The left end of a robot's base needs a skirt through which a laser scanner can look out and a charging dock can make contact.

Datum: robot's centre on the floor; x along travel, the end at negative x.

- Outline, 2 mm inside that of the strip above: end at x = −297, bowed to 850 mm radius, sides at y = ±220, corners of 38 mm.
- Height: 28 to 145 mm.
- Both its sides end at x = −231.75. At y = −220 it meets a flat side sheet of ABS, 4 mm thick, and is bonded to it; at y = 220 a like sheet follows after a gap of 1.5 mm.
- Scanner: at x = −250, y = 0, looking out at 62 mm height; it needs a view round both corners.
- Charging contacts: round heads of 20 mm at y = ±60, 103 mm high, standing through the skin.
- A steel plate 4.5 mm inside the outline, 30 to 35 mm high, backs it against kicks.
- 60 a year.

Sixty a year would not repay a mould for a shape that bends in one direction only. A strip of 4 mm ABS is laser-cut flat with its openings, then bent hot over a form. The material and thickness match the side sheets, so the one joint bonds and both sides lie flush. The steel plate stands 0.5 mm behind the skin.

The scanner's slot is 22 mm high, from 51 to 73 mm, and runs from corner to corner. That would leave the 23 mm strip beneath it held only at its ends while hot. Two bridges, 7 mm wide, stand in the short flats between corner and end and carry it through the bending. Each costs the scanner a narrow piece of its view.

The contacts pass through 23 mm windows. These are cut square to the bowed skin while the contacts lie along x, 4° off, so the 1.5 mm round each contact narrows to 1.2 mm at the skin's inner face. The lower outer edge is rounded to 3 mm by router, which is as much as the sheet allows.

CAD program (build123d, mm):

```python
"""Left skirt."""

import math
from build123d import *

FAR = 700  # a cut that reaches past everything
CORNER_R = 38
SEAM = 1.5
WRAP_T, WRAP_FLAT = 4, 7  # hot-bent strips, and the flat between their bends
SKIRT, SKIRT_Z, SKIRT_TOP, SKIRT_SEAM = (297, 220, 850), 28, 145, 231  # half length, half depth, radius of the ends
SKIRT_EDGE = 3  # its lower edge is rounded only as far as the strip allows
SCAN_SLOT_Z, SCAN_SLOT_H, SCAN_SLOT_FROM = 62, 22, 11  # the slot starts so many degrees into the corner
CONTACT_AT = [(-275, -60), (-275, 60)]
CONTACT_Z = 103


def facing(point, way, across=None):
    """A place whose z points along way."""
    return (Plane(point, across, way) if across else Plane(point, z_dir=way)).location


def slab(x0, x1, y0, y1, z0, z1, mode=Mode.ADD):
    with Locations(((x0 + x1) / 2, (y0 + y1) / 2, (z0 + z1) / 2)):
        Box(abs(x1 - x0), abs(y1 - y0), abs(z1 - z0), mode=mode)


def peg(d, points, way, length, mode=Mode.ADD):
    with Locations(*[facing(p, way) for p in points]):
        Cylinder(d / 2, length, align=(Align.CENTER, Align.CENTER, Align.MIN), mode=mode)


def drill(d, points, way, depth):
    peg(d, points, way, depth, Mode.SUBTRACT)


def wrap_corner(w, d, end_r):
    """For a hot-bent strip: x where its corner starts, and the half angle of its bowed end."""
    a = math.asin((d - CORNER_R) / math.hypot(end_r - CORNER_R, WRAP_FLAT)) - math.atan2(WRAP_FLAT, end_r - CORNER_R)
    return w - end_r * (1 - math.cos(a)) - WRAP_FLAT * math.sin(a) - CORNER_R * math.cos(a), math.degrees(a)


def wrap_plan(size, inset, z):
    flat, a = wrap_corner(*size)
    d, corner, end_r = size[1] - inset, CORNER_R - inset, size[2] - inset
    with BuildSketch() as s:
        with BuildLine():
            for k in (1, -1):
                edge = Line((-k * flat, -k * d), (k * flat, -k * d))
                for radius, angle in ((corner, 90 - a), (end_r, 2 * a)):
                    edge = JernArc(edge @ 1, edge % 1, radius, angle)
                    edge = PolarLine(edge @ 1, WRAP_FLAT, direction=edge % 1)
                JernArc(edge @ 1, edge % 1, corner, 90 - a)
        make_face()
    return Pos(0, 0, z) * s.sketch


def wrap(size, z0, z1, proud=0):
    extrude(wrap_plan(size, -proud, z0), z1 - z0)
    extrude(wrap_plan(size, WRAP_T, z0), z1 - z0, mode=Mode.SUBTRACT)


def skirt_end():
    """The scanner looks out through a slot from corner to corner."""
    with BuildPart() as strip:
        wrap(SKIRT, SKIRT_Z, SKIRT_TOP)
        fillet(strip.faces().sort_by(Axis.Z)[0].outer_wire().edges(), SKIRT_EDGE)
    add(strip.part)
    slab(-FAR, -SKIRT_SEAM - SEAM / 2, -FAR, FAR, 0, FAR, Mode.INTERSECT)
    (flat, bow), a = wrap_corner(*SKIRT), math.radians(SCAN_SLOT_FROM + 3)
    for k in (-1, 1):
        out = Vector(-math.sin(a), k * math.cos(a), 0)
        with BuildSketch(Plane((-flat, k * (SKIRT[1] - CORNER_R), SCAN_SLOT_Z), (-math.cos(a), -k * math.sin(a), 0), out)) as mouth:
            with Locations((CORNER_R * (1 - math.radians(3)), 0)):
                SlotOverall(2 * CORNER_R, SCAN_SLOT_H)
        extrude(mouth.sketch, 2 * CORNER_R, dir=out, mode=Mode.SUBTRACT)
    slab(-FAR, -flat - 0.7 * CORNER_R, -FAR, FAR, SCAN_SLOT_Z - SCAN_SLOT_H / 2, SCAN_SLOT_Z + SCAN_SLOT_H / 2, Mode.SUBTRACT)
    for k in (-1, 1):  # bridges carry the strip under the slot through the bending
        with Locations(Pos(-flat, k * (SKIRT[1] - CORNER_R), SCAN_SLOT_Z) * Rot(0, 0, -k * bow) * Pos(WRAP_T / 2 - CORNER_R, -k * WRAP_FLAT / 2)):
            Box(WRAP_T, WRAP_FLAT, SCAN_SLOT_H + 2)


with BuildPart() as p:
    skirt_end()
    centre = Vector(SKIRT[2] - SKIRT[0], 0, CONTACT_Z)
    for _, y in CONTACT_AT:  # windows for the charging contacts
        drill(23, [(-SKIRT[0] + 15, y * (1 - 13 / SKIRT[2]), CONTACT_Z)], Vector(-SKIRT[0], y, CONTACT_Z) - centre, 30)

result = p.part
```
